Please design the start button of a classroom robot's controller. A child's finger presses it, and it works a small switch on the board below.

Datum: centre of the window, on the roof's outer face, x forward, z up.
- Window: 7.4 (x) by 18.0 (y), corners R1.2, through a 2.3 mm roof.
- Switch plunger: 3.5 across, at x 0, y 0, top at z -4.5. Stroke 0.25 mm, 1.6 N.
- A plate lies on the roof from x -2.5 backward and covers the window's rear edge.
- The roof has rivet holes at x 0.5 and -5.5, y ±12. In some builds rivet tips, 4.5 across, come through them.
- A lamp's port, 1.5 across, at x 5.5, y -3.5, must stay clear.

It goes in from inside before the housing is closed, and must not fall out or hold the switch down. Indoor use, 20,000 a year.

The button has to stay captive, stand on the switch without loading it, and be easy to find beside a plate that overlaps its window.

I mould it in ABS. The body is 7 x 17.6 mm, which leaves 0.2 mm a side in the window. A flange 1 mm thick keeps it in. It widens the body only forward and back, by 1 mm each. At the sides the rivet tips begin at y 9.8, just where such a flange would end. Forward it stops at x 4.5, short of the lamp's port.

The stem, 2.4 mm at its tip, is long enough that the button rests on the plunger with 0.3 mm free above the flange. The top face then lies 0.3 mm below the roof, so it passes under the plate. A pad for the finger starts at x -2, clear of the plate's edge, and stands 1 mm proud of the roof.

The underside is hollow, which leaves 1.2 mm walls and a 1.4 mm top around the pad.

CAD program (FreeCAD, mm):

```python
"""Start button. Its stem stands on the switch and its flange keeps it in. Its rear edge lies low, clear of the back plate.

z = 0 is the top face of the body, which at rest lies BUTTON_FREE below the roof's outer face. BOARD_Z counts from the roof.
"""

import math
import FreeCAD as App
import Part
from FreeCAD import Vector

PLATE_T = 3
RECESS_H = 0.7
GRID_WALL = PLATE_T - RECESS_H  # a housing's wall, where a rivet's barbs catch behind it
DRAFT = 0.6  # degrees, on deep faces along a mould's pull
BUTTON_L = 7
BUTTON_W = 17.6
BUTTON_R = 1
BUTTON_PAD = (-2, 3.2, 8, 1.3)  # x from, x to, width and height of the pad that stands proud for a finger
BUTTON_FREE = 0.3
SWITCH_H = 4.3
BOARD_T = 1
BOARD_Z = -9.8
BOARD_TOP = BOARD_Z + BOARD_T


def slope(degrees):
    return math.tan(math.radians(degrees))


def rounded_rectangle(length, width, radius, z, x=0):
    """Wire of a rectangle with round corners, centred on (x, 0, z)."""
    dx, dy = length / 2, width / 2
    cx, cy = dx - radius, dy - radius
    up = Vector(0, 0, 1)

    def corner(px, py, angle):
        return Part.makeCircle(radius, Vector(x + px, py, z), up, angle, angle + 90)

    def side(x1, y1, x2, y2):
        return Part.makeLine(Vector(x + x1, y1, z), Vector(x + x2, y2, z))

    return Part.Wire([
        corner(cx, cy, 0),
        side(cx, dy, -cx, dy),
        corner(-cx, cy, 90),
        side(-dx, cy, -dx, -cy),
        corner(-cx, -cy, 180),
        side(-cx, -dy, cx, -dy),
        corner(cx, -cy, 270),
        side(dx, -cy, dx, cy),
    ])


def block(length, width, radius, z, height):
    """Upright block with round corners."""
    return Part.Face(rounded_rectangle(length, width, radius, z)).extrude(Vector(0, 0, height))


def tapered_block(length, width, radius, z, height, taper, x=0):
    """Block with round corners that narrows upward by taper degrees on each side."""
    inset = height * slope(taper)
    bottom = rounded_rectangle(length, width, radius, z, x)
    top = rounded_rectangle(length - 2 * inset, width - 2 * inset, radius - inset, z + height, x)
    return Part.makeLoft([bottom, top], True, True)


body = block(BUTTON_L, BUTTON_W, BUTTON_R, -GRID_WALL, GRID_WALL)
flange = block(BUTTON_L + 2, BUTTON_W, BUTTON_R, -GRID_WALL - 1, 1)
button = body.fuse(flange).removeSplitter()

pocket = tapered_block(BUTTON_L - 2.4, BUTTON_W - 2.4, 0.5, -GRID_WALL - 1, GRID_WALL - 0.4, 1)
button = button.cut(pocket)

# the stem is 2.4 across at the tip, with draft toward the root
root, tip = -1.4, BOARD_TOP + SWITCH_H + BUTTON_FREE
stem = Part.makeCone(1.2, 1.2 + (root - tip) * slope(DRAFT), root - tip, Vector(0, 0, tip))
button = button.fuse(stem)

start, end, width, height = BUTTON_PAD
pad = tapered_block(end - start, width, 2 * BUTTON_R, 0, height, 10, x=(start + end) / 2)
button = button.fuse(pad).removeSplitter()

result = button
Part.show(result)
```
